Four of these jaws close on the axis of an air gripper, 90° apart, each sliding 4 mm in a greased T-slot and carrying a finger that sees 123 N outward, 30 mm above its pad; 4,800 are needed a year, for indoor use. With heights from the slot's floor, radii from the axis and the jaws closed, in mm: the slot is machined 16 wide and 7 high with an 8.05 throat, its lips chamfered 0.3 underneath, before the housing's hard anodising takes 0.025 off each width and height; it runs from radius 12.5 to 31, and the housing's face is at 12; a cover's underside is at 9.7, its notch starting at radius 11.4. A wedge head at heights −2.3 to 3.2, rising 6 to open, drives the jaw through a T-track 8.5 wide, 2.7 deep, throat 4.3, whose floor is at radius 4.8 at height 3.2 and leans out 34° toward the rear; the finger needs an 8 h9 pad clear of the housing, two M4 screws 12 apart and a 3 H9×2 cross groove midway.

The jaw slides under load in both slot and track and must hold its finger's position, so it is 420 stainless: milled from flat bar, hardened, then ground where it slides and locates.

The foot is 15.5 × 6.92 mm, leaving 0.08 mm of height in the slot as machined, and 0.055 mm once it is anodised, to limit tipping. The 7.97 mm neck guides sideways and also serves as the 8 h9 pad. At 15 mm high, the jaw stands 3 mm clear of the housing. Its 20.5 mm length leaves 4.25 mm from each screw's centre to the end.

The hook is 7 mm wide, so it misses the rounded corners of the track. Behind it a 2.4 mm web with 0.76 mm fillets passes the 4.3 mm throat. The hook's flange is 0.06 mm thinner than the track is deep.

Closed, the nose reaches to 2.5 mm from the axis, where square 7 mm noses would collide. Its corners are mitred by 1.4 mm so that all four nest.

The part in CadQuery (millimetres):

```python
"""Jaw. x runs outward from the inner pad's end, z up from the sole.

Constants in _Z are heights from the gripper's rear face with the jaws closed; the slot's floor is at 34.
"""

import math
import cadquery as cq

EDGE = 0.3
FINE_EDGE = 0.2
SLOT_Z = 34
SLOT_HEIGHT = 7
NECK_SLOT = 8.05
GUIDE_PLAY = 0.08  # as machined; the hard anodising takes up 0.025
WEDGE_ANGLE = 34  # from the axis
WEDGE_HEIGHT = 5.5  # the head's; it stays off the cover when raised
ROD_Z, ROD_LENGTH = 13.5, 18.2
TRACK_R = 4.8  # where a track's floor leaves the wedge's front face
TRACK_DEPTH = 2.7
WEDGE_LENGTH = ROD_LENGTH + WEDGE_HEIGHT
SLOPE = math.tan(math.radians(WEDGE_ANGLE))
JAW_R = 12
JAW_LENGTH = 20.5
JAW_HEIGHT = 15
JAW_Z = SLOT_Z + GUIDE_PLAY / 2
NECK_WIDTH = NECK_SLOT - GUIDE_PLAY  # 8 h9, locates the finger
FOOT_WIDTH = 15.5
FOOT_HEIGHT = SLOT_HEIGHT - GUIDE_PLAY
NECK_ROOT = 0.2  # left by the grinding wheel's corner
JAW_BLEND = 0.15  # round the outer end, left by tumbling
KEY_WIDTH, KEY_DEPTH = 3, 2  # 3 H9, locates the finger
FINGER_PITCH = 12
FINGER_THREAD = 4
FINGER_THREAD_DEPTH, FINGER_DRILL_DEPTH = 8, 10.2
HOOK_REACH, HOOK_WIDTH, HOOK_HEIGHT = 9.5, 7, 9
HOOK_MITRE = 1.4  # the four noses nest when the jaws are closed
HOOK_LEAD = 0.5  # into the wedge's track
HOOK_WEB, HOOK_FILLET = 2.4, 0.76  # web and fillets stay clear of the track's throat
HOOK_GROOVE = 3.8
HOOK_PLAY = 0.06
PITCH = {3: 0.5, 4: 0.7, 5: 0.8, 6: 1}
DRILL_POINT = 140
MOUTH = 0.2
FINGER_POINTS = [((JAW_LENGTH + side * FINGER_PITCH) / 2, 0) for side in (-1, 1)]
HOOK_HEEL = TRACK_R + (ROD_Z + WEDGE_LENGTH - JAW_Z) * SLOPE - JAW_R  # where the track's floor crosses the jaw's sole


def point_length(d):
    return d / 2 / math.tan(math.radians(DRILL_POINT / 2))


def hook_x(lift, z):
    """On a jaw: x at height z of the incline that lies `lift` above the track's floor."""
    return HOOK_HEEL + lift / math.cos(math.radians(WEDGE_ANGLE)) - z * SLOPE


def tapped_hole(d, thread_depth, drill_depth):
    """A countersunk, drilled and tapped blind hole below z = 0."""
    core = d - PITCH[d]
    return (
        cq.Workplane("XZ")
        .polyline([(0, 0), (0, -drill_depth - point_length(core)), (core / 2, -drill_depth), (core / 2, -thread_depth),
                   (d / 2, -thread_depth), (d / 2, -MOUTH), (d / 2 + MOUTH, 0)])
        .close()
        .revolve(360, (0, 0, 0), (0, 1, 0))
    )


finger_hole = tapped_hole(FINGER_THREAD, FINGER_THREAD_DEPTH, FINGER_DRILL_DEPTH)

# Foot and neck
half_section = [
    (FOOT_WIDTH / 2, 0),
    (FOOT_WIDTH / 2, FOOT_HEIGHT),
    (NECK_WIDTH / 2 + NECK_ROOT, FOOT_HEIGHT),
    (NECK_WIDTH / 2, FOOT_HEIGHT + NECK_ROOT),
    (NECK_WIDTH / 2, JAW_HEIGHT),
]
jaw = (
    cq.Workplane("YZ")
    .polyline(half_section + [(-y, z) for y, z in reversed(half_section)])
    .close()
    .extrude(JAW_LENGTH)
)

# Two tapped pads with the finger's key groove between them
key_groove = (
    cq.Workplane("XY", origin=(JAW_LENGTH / 2, 0, JAW_HEIGHT))
    .rect(KEY_WIDTH, FOOT_WIDTH)
    .extrude(-KEY_DEPTH)
)
jaw = jaw.cut(key_groove)
jaw = jaw.edges(">Z").chamfer(FINE_EDGE)
jaw = jaw.faces(">X").edges("not >Z").fillet(JAW_BLEND)
for x, y in FINGER_POINTS:
    jaw = jaw.cut(finger_hole.translate((x, y, JAW_HEIGHT)))

# Hook with a mitred, chamfered nose: its inclined face rides on the track's floor
hook = (
    cq.Workplane("XY")
    .box(HOOK_REACH, HOOK_WIDTH, HOOK_HEIGHT, centered=(False, True, False))
    .translate((-HOOK_REACH, 0, 0))
)
hook = hook.edges("|Z and <X").chamfer(HOOK_MITRE)
hook = hook.faces(">Z").edges("not(|X or >X)").chamfer(HOOK_LEAD)
below_incline = (
    cq.Workplane("XZ")
    .polyline([(hook_x(HOOK_PLAY / 2, 0), 0), (hook_x(HOOK_PLAY / 2, HOOK_HEIGHT), HOOK_HEIGHT),
               (hook_x(HOOK_PLAY / 2, HOOK_HEIGHT), 0)])
    .close()
    .extrude(FOOT_WIDTH, both=True)
)
jaw = jaw.union(hook.cut(below_incline))

# A groove on each side of the web takes the track's lip
lip_groove = (
    cq.Workplane("XZ", origin=(0, -HOOK_WEB / 2, 0))
    .polyline([(hook_x(TRACK_DEPTH - HOOK_PLAY / 2, 0), 0), (hook_x(TRACK_DEPTH + HOOK_GROOVE, 0), 0),
               (0, hook_x(TRACK_DEPTH + HOOK_GROOVE, 0) / SLOPE), (0, HOOK_HEIGHT),
               (hook_x(TRACK_DEPTH - HOOK_PLAY / 2, HOOK_HEIGHT), HOOK_HEIGHT)])
    .close()
    .extrude(FOOT_WIDTH)
)
jaw = jaw.cut(lip_groove).cut(lip_groove.mirror("XZ"))
jaw = (
    jaw.edges("#Y")
    .filter(lambda edge: math.isclose(abs(edge.Center().y), HOOK_WEB / 2, abs_tol=1e-4)
            and EDGE < edge.Center().z < HOOK_HEIGHT - EDGE)
    .fillet(HOOK_FILLET)
)

result = jaw
```
